An instrument box is bolted to a bench by a foot at each end. Design the foot; at two per instrument we need 1200 a year.

- The bench bolts pass through two 7.9 mm holes, 101.6 mm apart and symmetrical about the box's centreline.
- The box's end wall stands 9.55 mm inboard of the line through these holes.
- The box's floor is 1.5 mm steel. Its underside must lie 2 mm above the bench, because the pipe connections are set from there. The floor is flat for 71.7 mm on either side of the centreline, where its bends begin.
- Pipes can lift one end of the box with 265 N, acting 31.7 mm in front of the centreline.
- Indoor air, 5 to 40 °C.

The height asked for is one sheet thickness, so the foot is a flat 2 mm plate of DC01 under the floor. It is laser cut, tumbled to take off burrs, welded on and powder coated. It is symmetrical, so the same piece turned round serves the other end.

The plate is 44 mm deep. About 25 mm of that laps under the floor and gives room for spot welds. The rest carries the holes, with 5.5 mm of metal outside each. At 127 mm wide it stays 8 mm clear of the floor's bends.

The lifting force lies toward the front, so the front bolt takes 265 × (50.8 + 31.7) / 101.6 = 215 N. With the welds in the middle of the lap, the lever is 22 mm. If only half the width works, the stress is 215 × 22 / 42 mm³ = 112 MPa, below the 140 MPa at which this soft steel may start to yield. The outer corners are rounded to 9.5 mm, since they stick out beyond the box.

The part in FreeCAD (millimetres):

```python
"""Flange."""

import FreeCAD as App
import Part
from FreeCAD import Vector

FLANGE_SPAN, FLANGE_W, FLANGE_T, FLANGE_R = 190.5, 127, 2, 9.5
FLANGE_L = 44  # laps under the floor
BOLT_D, BOLT_X, BOLT_Y = 7.9, 171.5, 101.6

blank = Part.makeBox(FLANGE_L, FLANGE_W, FLANGE_T, Vector(-FLANGE_L, -FLANGE_W / 2, 0))
corners = [
    e for e in blank.Edges
    if abs(e.CenterOfMass.x) < 1e-6 and abs(e.CenterOfMass.z - FLANGE_T / 2) < 1e-6
]
flange = blank.makeFillet(FLANGE_R, corners)

for y in (-BOLT_Y / 2, BOLT_Y / 2):
    hole = Part.makeCylinder(BOLT_D / 2, FLANGE_T + 2, Vector((BOLT_X - FLANGE_SPAN) / 2, y, -1))
    flange = flange.cut(hole)

result = flange
Part.show(result)
```
